One of these a drone, 100,000 a year, carries a geared propeller drive on a folding arm. From the rotor's axis (x outward, z from the pod's underside), a 6.4 mm pivot post stands at x -80 between lugs at z 5.7 and 13.5; a spring nose with 60° flanks holds the root 6.8 mm from the pivot, at 141° from x open and 264.7° folded; the open stop is a wall whose face lies 6.75 mm out at 141° and starts 6.3 mm to the side, toward 51°; the folded stop is an edge that meets the beam's -y flank at x -72; the drive's bracket meets the arm at z 6.3 with screws at x -8.2, y ±7.8, its 6.8 mm column rises through the roof to z 30.2, its 10 mm motor stands at x -10.7 up to z 26.3, and a 15 x 5.4 mm lamp shines outward at z 10.5. Thrust is 0.8 N, the motor needs air, four 0.8 mm leads run to the pivot, and the propeller stays above z 30.3 over the pod. A 1.0 mm cover closes the beam from below, with screws at x -68.5 and -21.2; a floor, whose tongue rises to the cover's end, closes the pod at z 2.5.

Thrust bends the root with 0.8 x 80 = 64 N mm, which is small, so low mass and resistance to twist decide the shape. I mould beam and pod as one ABS piece, with 1.0 mm walls in the beam and 0.9 mm in the pod.

The beam is a channel, 14.9 mm wide and 7.6 mm high, open below. The leads are laid in from there and the mould's core leaves the same way. An open channel twists easily, and a cover held by two screws on its centreline hardly stiffens it, so 0.9 mm ribs zigzag along it.

The root is round, with two notches for the spring and a square heel that lands on the stop. Its bore is 6.6 mm, 0.1 mm clear of the post all round.

The pod is a wide gear case under a narrow motor tower that ends below the propeller. Slots beside and behind the motor run out through the tower's top edges and lean 3°, so they need no slides. The lamp's window is closed all round in the upright outer wall, so the mould needs one slide there. Two bosses take the bracket's screws.

The model, in CadQuery:

```python
"""Front right arm."""

import math
import cadquery as cq

SKIN = 1.2
WALL = 1.0
RIB = 0.9
POD_WALL = 0.9
DRAFT, RIB_DRAFT, SHUT_OFF, PLAY, HINGE_PLAY = 1.0, 0.6, 3.0, 0.2, 0.1
INSIDE_R, ROOT_R = 0.5, 0.3  # where walls meet; at the roots of ribs and bosses
COVER_SCREW = (1.4, 5)
POD_SCREW = (1.4, 10)
SMALL_PILOT = 1.1
SMALL_BOSS = 3.2
PIVOT_Y, ARM_LONG, ARM_HALF, ARM_HIGH = 29.5, 80, 7.45, 7.6
FRONT = dict(level=25.8, spread=51, pod=20, fold=123.7)
PIVOT_D = 6.4
EYE_HUB = 8.6
EYE_RIBS = (80, 140, 200, 265)
HEEL = 8.6
STOP_Y = 22.75
DETENT_HALF = 1.3
DETENT_R = 0.5
DETENT_FLANK = 60
NOTCH_R = 6.85
ARM_CHAMFER, SLOT, SLOT_W, SLOT_DEEP = 1.4, (-64, -25), 4.4, 2.6
CASE_IN, CASE_OUT, CASE_HALF, CASE_R, CASE_CHAMFER = -12, 14, 12, 48, 2
CASE_ARCH, CASE_ARCH_R = (-2.5, 20.8), 38  # x and z of the crown of the gear case's roof
POD_RIM = 2.5
TOWER_IN, TOWER_OUT, TOWER_HALF, TOWER_TOP, TOWER_CHAMFER, TOWER_BLEND = -18, 6.8, 7.9, 29.5, 2.4, 1.6
COLLAR_D, COLLAR_TOP, GUARD_HOLE = 9.3, 30.2, (9, 2.2)
SIDE_VENTS, SIDE_VENT_FOOT, END_VENTS, END_VENT_FOOT, VENT_W = (-6.5, -12.8), 22, 2.4, 4, 1.7
LAMP_SIZE = (15, 5.4)
LAMP_Z = 10.5
LAMP_BOARD = (18.4, 8.2, 1)
LAMP_BACK = 9.9
POD_SCREWS = ((-8.2, 7.8), (-8.2, -7.8))
COVER_ENDS = (-72, -18.2)
COVER_SCREWS = (-68.5, -21.2)
BRACES = 4
LEADS_Y = 4.6
LEADS_Z = 1.9
GRIP = (1.5, 1.6)
LEAD_CLIP = (-3.5, 5.6, 21)  # a fork in the tower holds the lamp's leads above the motor's sleeve
MODULE = 0.3
PINION_TEETH = 11
GEAR_TEETH = 60
MOTOR_X = -(MODULE * (PINION_TEETH + GEAR_TEETH) / 2 + 0.04)
MOTOR_D = 10
MOTOR_L = 20
MOTOR_FACE = 6.3
COLUMN_D = 6.8


def lean(height, angle=DRAFT):
    return abs(height) * math.tan(math.radians(angle))


def joined(body, solids):
    for solid in solids:
        body = body.union(solid)
    return body


def carved(body, solids):
    for solid in solids:
        body = body.cut(solid)
    return body


def drawn(sketch, z0, z1, angle=DRAFT):
    """The sketch at z0, narrowing by its draft toward z1."""
    return cq.Workplane("XY", origin=(0, 0, z0)).placeSketch(sketch).extrude(z1 - z0, taper=angle)


def rib(x0, x1, y0, y1, root, tip, angle=RIB_DRAFT):
    """A block that has these sizes at its tip and grows toward its root."""
    g = lean(tip - root, angle)
    return (
        cq.Workplane("XY", origin=((x0 + x1) / 2, (y0 + y1) / 2, root))
        .rect(abs(x1 - x0) + 2 * g, abs(y1 - y0) + 2 * g)
        .extrude(tip - root, taper=angle)
    )


def post(x, y, d, root, tip, angle=RIB_DRAFT):
    """A boss or core pin of diameter d at its tip."""
    height, foot, way = abs(tip - root), cq.Vector(x, y, root), cq.Vector(0, 0, math.copysign(1, tip - root))
    if not angle:
        return cq.Workplane(obj=cq.Solid.makeCylinder(d / 2, height, foot, way))
    return cq.Workplane(obj=cq.Solid.makeCone(d / 2 + lean(height, angle), d / 2, height, foot, way))


def across(profile, half=60):
    """A side view (x, z) drawn through from y = -half to half."""
    return cq.Workplane("XZ", origin=(0, half, 0)).polyline(profile).close().extrude(2 * half)


def both_sides(solid):
    return [solid, solid.mirror("XZ")]


def turned(solid, x, y, angle):
    """The solid turned about the z axis, then moved to (x, y)."""
    return solid.rotate((0, 0, 0), (0, 0, 1), angle).translate((x, y, 0))


def creases(solid):
    """The edges at which the solid's faces meet in an outside corner."""
    sides = {}
    for face in solid.Faces():
        for edge in face.Edges():
            sides.setdefault(edge.hashCode(), []).append((face, edge))
    found = []
    for pair in sides.values():
        if len(pair) == 2:
            (face, edge), (other, _) = pair
            middle = edge.positionAt(0.5)
            a, b = face.normalAt(middle).normalized(), other.normalAt(middle).normalized()
            if a.cross(b).Length > 0.1 and not solid.isInside(middle + (a - b).normalized() * 0.01):
                found.append(edge)
    return found


def detent_plan(long):
    """The detent's nose, and the notch that it drops into: its round tip at the origin, pointing to +y."""
    flank = math.radians(DETENT_FLANK)
    apex = DETENT_R * (1 / math.cos(flank) - 1)
    shoulder = apex - DETENT_HALF * math.tan(flank)
    points = [(0, apex), (-DETENT_HALF, shoulder), (-DETENT_HALF, -long), (DETENT_HALF, -long), (DETENT_HALF, shoulder), (0, apex)]
    return cq.Sketch().polygon(points).vertices(">Y").fillet(DETENT_R)


def beam_plan(inset):
    """The root is round."""
    half, end = ARM_HALF - inset, CASE_IN + 2 + inset
    return (
        cq.Sketch()
        .segment((-ARM_LONG, -half), (end, -half))
        .segment((end, half))
        .segment((-ARM_LONG, half))
        .arc((-ARM_LONG - half, 0), (-ARM_LONG, -half))
        .assemble()
    )


def heel(hinge, z0, z1):
    """A square heel on the root's +y side, which lands on the open stop."""
    face = PIVOT_Y - STOP_Y - lean(ARM_HIGH + HINGE_PLAY, RIB_DRAFT) + lean(max(arm_level(hinge), 0), RIB_DRAFT)
    block = cq.Workplane("XY", origin=(0, 0, z0)).rect(HEEL, face, centered=False).extrude(z1 - z0, taper=RIB_DRAFT)
    return turned(block, -ARM_LONG, 0, hinge["spread"])


def case_plan(inset, corner_r, z):
    """The gear case's outline at height z: a flat back, bowed sides and a bowed front, with round corners."""
    bow, back = CASE_R - inset, CASE_IN + inset
    reach = bow - corner_r

    # centres of the bows of the -y side and the front, then of the two corners between them
    side, front = cq.Vector(0, CASE_R - CASE_HALF), cq.Vector(CASE_OUT - CASE_R, 0)
    rear_corner = cq.Vector(back + corner_r, side.y - math.sqrt(reach**2 - (back + corner_r) ** 2))
    apart = (side - front).Length
    front_corner = (side + front) * 0.5 + cq.Vector(side.y, front.x) * (math.sqrt(reach**2 - apart**2 / 4) / apart)

    touches = [
        side + (rear_corner - side).normalized() * bow,
        side + (front_corner - side).normalized() * bow,
        front + (front_corner - front).normalized() * bow,
    ]
    right = [(back, rear_corner.y), *((p.x, p.y) for p in touches)]
    left = [(x, -y) for x, y in reversed(right)]
    plan = cq.Workplane("XY", origin=(0, 0, z)).moveTo(*left[-1]).lineTo(*right[0])
    for point in right[1:] + left:
        plan = plan.tangentArcPoint(point, relative=False)
    return plan.close().val()


def case_walls(inset):
    corner_r, g = 2.6 - 0.3 * inset, lean(TOWER_TOP - POD_RIM)
    foot = case_plan(inset, corner_r, POD_RIM)
    head = case_plan(inset + g, corner_r - g, TOWER_TOP)
    return cq.Workplane(obj=cq.Solid.makeLoft([foot, head], True))


def tower_plan(inset):
    return (
        cq.Sketch()
        .push([((TOWER_IN + TOWER_OUT) / 2, 0)])
        .rect(TOWER_OUT - TOWER_IN - 2 * inset, 2 * (TOWER_HALF - inset))
        .reset()
        .vertices()
        .chamfer(TOWER_CHAMFER - inset / 2)
    )


def arm_level(hinge):
    """The beam's underside above its pod's."""
    return hinge["level"] - hinge["pod"]


def arm_solids(hinge, inset):
    """Beam, gear case and motor tower: their skin, or with an inset the room inside, whose corners are round."""
    level = arm_level(hinge)
    low, top = min(level, 0), level + ARM_HIGH - inset

    beam = drawn(beam_plan(inset), low, top, RIB_DRAFT)
    if inset:
        beam = beam.faces(">Z").edges().filter(lambda e: e.Center().x < CASE_IN).fillet(ARM_CHAMFER)
    else:
        beam = beam.union(heel(hinge, low, top)).faces(">Z").edges().chamfer(ARM_CHAMFER)

    arch = (
        cq.Workplane("XZ", origin=(CASE_ARCH[0], 1.5 * CASE_HALF, CASE_ARCH[1] - CASE_ARCH_R))
        .circle(CASE_ARCH_R - inset)
        .extrude(3 * CASE_HALF)
    )
    case = case_walls(inset).intersect(arch).faces(">Z").edges().chamfer(CASE_CHAMFER - inset / 2)
    if inset:
        case = case.solids()
        edges = [e for e in creases(case.val()) if e.BoundingBox().zmin > POD_RIM + PLAY]
        case = case.newObject(edges).fillet(INSIDE_R)

    tower = drawn(tower_plan(inset), low, TOWER_TOP - inset).faces(">Z").edges().chamfer(TOWER_CHAMFER - inset / 2)
    if inset:
        tower = tower.edges().filter(lambda e: e.Center().z > low + PLAY).fillet(INSIDE_R)
    return [beam, case, tower]


def under_arm(hinge, reach=140):
    """All that lies below the arm's open underside."""
    level = arm_level(hinge)
    x = TOWER_IN - 0.1 if level > 0 else CASE_IN
    return across([(-reach, level), (x - lean(level - POD_RIM, SHUT_OFF), level), (x, POD_RIM), (reach, POD_RIM), (reach, -reach), (-reach, -reach)], reach)


def arm_slot(hinge, grow, angle=DRAFT):
    top = arm_level(hinge) + ARM_HIGH
    plan = (
        cq.Sketch()
        .push([(sum(SLOT) / 2, 0)])
        .rect(SLOT[1] - SLOT[0] + 2 * grow, SLOT_W + 2 * grow)
        .reset()
        .vertices()
        .fillet(1 + grow)
    )
    return drawn(plan, top - grow / 2, top - SLOT_DEEP - grow, angle).faces("<Z").edges().fillet(INSIDE_R + grow)


def tower_vents(hinge):
    """Cooling slots beside and behind the motor."""
    foot = arm_level(hinge) + ARM_HIGH + END_VENT_FOOT
    side = [rib(x - VENT_W / 2, x + VENT_W / 2, TOWER_HALF - 1.7, TOWER_HALF + 1, TOWER_TOP + 1, SIDE_VENT_FOOT, SHUT_OFF) for x in SIDE_VENTS]
    end = rib(TOWER_IN - 1, TOWER_IN + 1.3, END_VENTS - 0.45, END_VENTS + 0.45, TOWER_TOP + 1, foot, SHUT_OFF)
    return [half for vent in (*side, end) for half in both_sides(vent)]


def lamp_window(x0=CASE_OUT - 2.4, x1=CASE_OUT + 2):
    return (
        cq.Workplane("XY")
        .box(x1 - x0, *LAMP_SIZE, centered=(False, True, True))
        .edges("|X")
        .fillet(0.8)
        .translate((x0, 0, LAMP_Z))
    )


def notch_angles(hinge):
    """Where the detent's nose stands on the root, open and folded."""
    return [90 + hinge["spread"] + fold for fold in (0, hinge["fold"])]


def channel(hinge):
    """The pockets under the beam. Between them stand the eye with its ribs, the cover's bosses, and the braces that keep the beam
    from twisting: a zigzag, a prop behind the folded stop and a wall under the tower."""
    level, first, last, side = arm_level(hinge), COVER_SCREWS[0], sum(SLOT) - COVER_SCREWS[0], ARM_HALF - 0.75
    bay, root, foot, end = (last - first) / BRACES, level + ARM_HIGH, level - 1, TOWER_IN + RIB / 2
    zigzag = [(first - 2.1, -side), (first, 0), *((first + (k + 0.5) * bay, side * (-1) ** k) for k in range(BRACES)), (last, 0), (end, 0)]
    lines = [*zip(zigzag, zigzag[1:]), ((-ARM_LONG, 0), (first, 0)), ((end, -ARM_HALF), (end, ARM_HALF))]

    room = arm_solids(hinge, WALL)[0]
    room = room.intersect(rib(-2 * ARM_LONG, end, -CASE_HALF, CASE_HALF, root, level - PLAY, 0))
    room = room.cut(arm_slot(hinge, WALL))
    for a, b in lines:
        brace = rib(0, math.dist(a, b), -RIB / 2, RIB / 2, root, foot)
        room = room.cut(turned(brace, *a, math.degrees(math.atan2(b[1] - a[1], b[0] - a[0]))))
    room = room.cut(rib(-ARM_LONG - 0.5, COVER_ENDS[0] - 0.3, -ARM_HALF, 1.8 - ARM_HALF, root, foot))  # the wall is thicker where the folded stop loads it
    room = carved(room, [post(-ARM_LONG, 0, EYE_HUB, root, foot), *(post(x, 0, SMALL_BOSS, root, foot) for x in COVER_SCREWS)])
    room = carved(room, [turned(rib(0, ARM_HALF, -SKIN / 2, SKIN / 2, root, foot), -ARM_LONG, 0, a) for a in EYE_RIBS])

    pockets = []
    for solid in room.solids().vals():
        edges = [e for e in creases(solid) if e.Center().z > level]
        pockets.append(cq.Workplane(obj=solid).newObject(edges).fillet(ROOT_R))

    # for the cover and the floor's tongue
    recess = drawn(beam_plan(WALL), min(level, 0), level + WALL + 0.1, RIB_DRAFT)
    recess = recess.cut(rib(-2 * ARM_LONG, COVER_ENDS[0] - 0.3, -CASE_HALF, CASE_HALF, root, foot))
    return [*pockets, recess]


def arm(hinge):
    """An arm that opens toward +y."""
    level, board_top = arm_level(hinge), LAMP_Z + LAMP_BOARD[1] / 2 + 0.15
    top = level + ARM_HIGH
    clip_x, clip_y, clip_z = LEAD_CLIP

    # bosses for the bracket, seats for the lamp board, a keeper over the motor and a fork for the lamp's leads
    first, *others = [post(x, y, SMALL_BOSS, TOWER_TOP, MOTOR_FACE) for x, y in POD_SCREWS]
    inside = joined(first, [
        *others,
        *both_sides(rib(POD_SCREWS[0][0] - RIB / 2, POD_SCREWS[0][0] + RIB / 2, POD_SCREWS[0][1], CASE_HALF, CASE_ARCH[1], MOTOR_FACE + PLAY)),
        rib(TOWER_IN, MOTOR_X - MOTOR_D / 2 + 1.2, -RIB / 2, RIB / 2, TOWER_TOP, MOTOR_FACE + MOTOR_L + PLAY),
        *both_sides(rib(LAMP_BACK - 0.2 - RIB, LAMP_BACK - 0.2, 6.5, CASE_HALF, CASE_ARCH[1], MOTOR_FACE - 1)),
        *both_sides(rib(LAMP_BACK - 0.5, CASE_OUT, 6.6, 6.6 + RIB, CASE_ARCH[1], board_top)),
        rib(clip_x - RIB / 2, clip_x + RIB / 2, clip_y - 1.8, TOWER_HALF - 0.6, TOWER_TOP, clip_z - 1),
    ])
    inside = inside.cut(rib(clip_x - 1, clip_x + 1, clip_y - GRIP[0] / 2, clip_y + GRIP[0] / 2, clip_z - 2, clip_z + 0.4, SHUT_OFF))
    _, case, tower = arm_solids(hinge, WALL / 2)
    inside = inside.intersect(case.union(tower))

    beam, case, tower = arm_solids(hinge, 0)
    link = beam.union(case).union(tower)
    link = link.union(post(0, 0, COLLAR_D, TOWER_TOP - 2.5, COLLAR_TOP, SHUT_OFF))
    link = link.union(across([(TOWER_IN - TOWER_BLEND - 0.2, top - 0.2), (TOWER_IN + 0.6, top - 0.2), (TOWER_IN + 0.6, top + TOWER_BLEND + 0.6)], TOWER_HALF - TOWER_CHAMFER - 0.2))
    link = carved(link, arm_solids(hinge, POD_WALL)[1:])
    link = carved(link, channel(hinge))
    link = link.cut(under_arm(hinge))
    link = link.union(inside)
    link = link.cut(arm_slot(hinge, 0))
    link = link.cut(rib(COVER_SCREWS[0], TOWER_IN + 1.6, LEADS_Y - GRIP[0] / 2, LEADS_Y + GRIP[0] / 2, level, level + LEADS_Z + GRIP[1] / 2, SHUT_OFF))
    link = joined(link, [post(x, 0, SMALL_BOSS - PLAY, level + WALL + PLAY, level + WALL) for x in COVER_SCREWS])
    link = link.cut(post(-ARM_LONG, 0, PIVOT_D + PLAY, level - 1, top + PLAY))
    notch = drawn(detent_plan(2), top + 1, level - 1, RIB_DRAFT).translate((0, 0.05 - NOTCH_R, 0))
    link = carved(link, [turned(notch, -ARM_LONG, 0, a + 90) for a in notch_angles(hinge)])
    link = carved(link, [post(x, 0, SMALL_PILOT, level, level + COVER_SCREW[1] + 0.6, 0) for x in COVER_SCREWS])
    link = carved(link, [post(x, y, SMALL_PILOT, MOTOR_FACE, POD_SCREW[1] + 0.6, 0) for x, y in POD_SCREWS])
    link = link.cut(post(0, 0, COLUMN_D + 0.15, TOWER_TOP - 3, COLLAR_TOP + 1))
    link = link.cut(post(GUARD_HOLE[0], 0, GUARD_HOLE[1], CASE_ARCH[1] - 4, CASE_ARCH[1] + 1, 0))
    link = carved(link, tower_vents(hinge))
    return link.cut(lamp_window())


result = arm(FRONT)
```
